A fused switch box for overhead busway needs a door over its open front, 270 x 228 mm. Positions in mm from the front's centre: along (plus to the line end), across (plus to the hinges), and back from the front edge.
- Two hinges lie on the box's side at ±80 along. Leaves are 1.1 thick, with a 4.6 knuckle centred 16.4 back. Moving leaves have 3.3 holes at ±17 from their middle, 7.6 back. At each of these holes the box's side has a notch for the rivet's head, 8 wide and 12 deep from the front edge.
- A latch 3 thick passes through at 128.6 along. It spans -16.5 to 9.5 across and swings to 15.6. Its outer barb hooks an edge at -17.
- Inside, a catch takes 3 mm rivets at 15.5 and 27.5 along, -95 across. An M4 clinch stud (4 mm hole) sits at 80 along, 92 across.
- It opens at least 110 degrees; closed, it keeps fingers out.
- Mass up to 1 kg. Indoors, 1,000 a year.

The door has to close a 270 x 228 mm front, work with the hinges and latch given, and weigh no more than 1 kg.

It is laser-cut from DC01 steel, folded and powder coated. The sheet area is about 0.077 m², so 1.5 mm sheet weighs 0.077 x 1.5 x 7.85 = 0.9 kg. In 2 mm it would be 1.2 kg.

- Four folded lips stiffen the panel and overlap the box. Inside they measure 272.2 x 230.2 mm, which leaves 1.1 mm on each side. The hinge leaf fills that gap exactly.
- The lips are 14 mm deep over the panel and reach 12.4 mm behind the box's front edge. That stops them 1.7 mm short of the hinge knuckles.
- The end lips close over the side lips, with 0.5 mm between them.
- The latch slot is 34 x 4.5 mm. One end is the edge that the barb hooks; the other leaves 1.4 mm beyond the latch's swing.

CAD program (CadQuery, mm):

```python
"""Cover.

X runs away from the line end, against the brief's "along"; Y is "across".
Z runs back from the outer face, which lies 1.6 in front of the box's front edge.
"""

import cadquery as cq

SHEET = 1.5
LEVER = 3
THICK = 6
RIVET_HOLE = 3.3
HALF = 114
BOTTOM = 4
TOP = 274
MIDDLE = (BOTTOM + TOP) / 2
NEAR_IN = SHEET - HALF
COVER_X = -1.6
COVER_LIP = 14
HINGE_X = 16.4
HINGE_Z = (MIDDLE - 80, MIDDLE + 80)
HINGE_LEAF = 1.1
HINGE_HOLES = (8.8, 17)
LATCH_Z = 266.1
LATCH_SLOT = 34
COVER_STUD = (92, 219)
AXLE_Z = 177.5
HUB_L = 8
HUB_GAP = 0.5
HUB_Y = NEAR_IN + HUB_GAP + HUB_L
DRIVER_Y = HUB_Y + THICK
CATCH_Y = DRIVER_Y + 3
CATCH_Z = AXLE_Z
CATCH_RIVETS = (-11, -23)


def bent(length, width, depth):
    """A strip along X with both ends folded up. The inside radius is one thickness."""
    outer = (
        cq.Workplane("XY")
        .box(length, width, depth, centered=(True, True, False))
        .edges("|Y and <Z")
        .fillet(2 * SHEET)
    )
    inner = (
        cq.Workplane("XY", origin=(0, 0, SHEET))
        .box(length - 2 * SHEET, width, depth, centered=(True, True, False))
        .edges("|Y and <Z")
        .fillet(SHEET)
    )
    return outer.cut(inner)


def holes(plane, d, points, reach=4):
    """Pins that pierce the piece within reach of the plane."""
    return plane.pushPoints(points).circle(d / 2).extrude(reach, both=True)


def pan(length, width, depth):
    """Four lips folded up from one sheet; the end lips close over the side lips."""
    lips = cq.Workplane("XY", origin=(0, 0, 2 * SHEET))
    end_lips = (
        lips.rarray(length - SHEET, 1, 2, 1)
        .rect(SHEET, width - SHEET)
        .extrude(depth - 2 * SHEET)
    )
    side_lips = (
        lips.rarray(1, width - SHEET, 1, 2)
        .rect(length - 2 * SHEET - 1, SHEET)
        .extrude(depth - 2 * SHEET)
    )
    return (
        bent(length, width - 5 * SHEET, depth)
        .union(bent(width, length - 5 * SHEET, depth).rotate((0, 0, 0), (0, 0, 1), 90))
        .union(end_lips)
        .union(side_lips)
    )


def hinge_rivets(side):
    return [(HINGE_X + side * HINGE_HOLES[0], z + s * HINGE_HOLES[1]) for z in HINGE_Z for s in (-1, 1)]


lap = 2 * (HINGE_LEAF + SHEET)
latch_slot = (
    cq.Workplane("XY", origin=(MIDDLE - LATCH_Z - LEVER / 2, 0, 0))
    .box(LEVER + 1.5, LATCH_SLOT, SHEET, centered=(True, True, False))
    .edges("|Z")
    .fillet(0.6)
)
floor = cq.Workplane("XY")
hinge_side = cq.Workplane("XZ", origin=(0, HALF, 0))

result = (
    pan(TOP - BOTTOM + lap, 2 * HALF + lap, COVER_LIP)
    .cut(latch_slot)
    .cut(holes(floor, RIVET_HOLE, [(MIDDLE - CATCH_Z - z, CATCH_Y) for z in CATCH_RIVETS]))
    .cut(holes(floor, 4, [(MIDDLE - COVER_STUD[1], COVER_STUD[0])]))
    .cut(holes(hinge_side, RIVET_HOLE, [(MIDDLE - z, x - COVER_X) for x, z in hinge_rivets(-1)]))
)
```
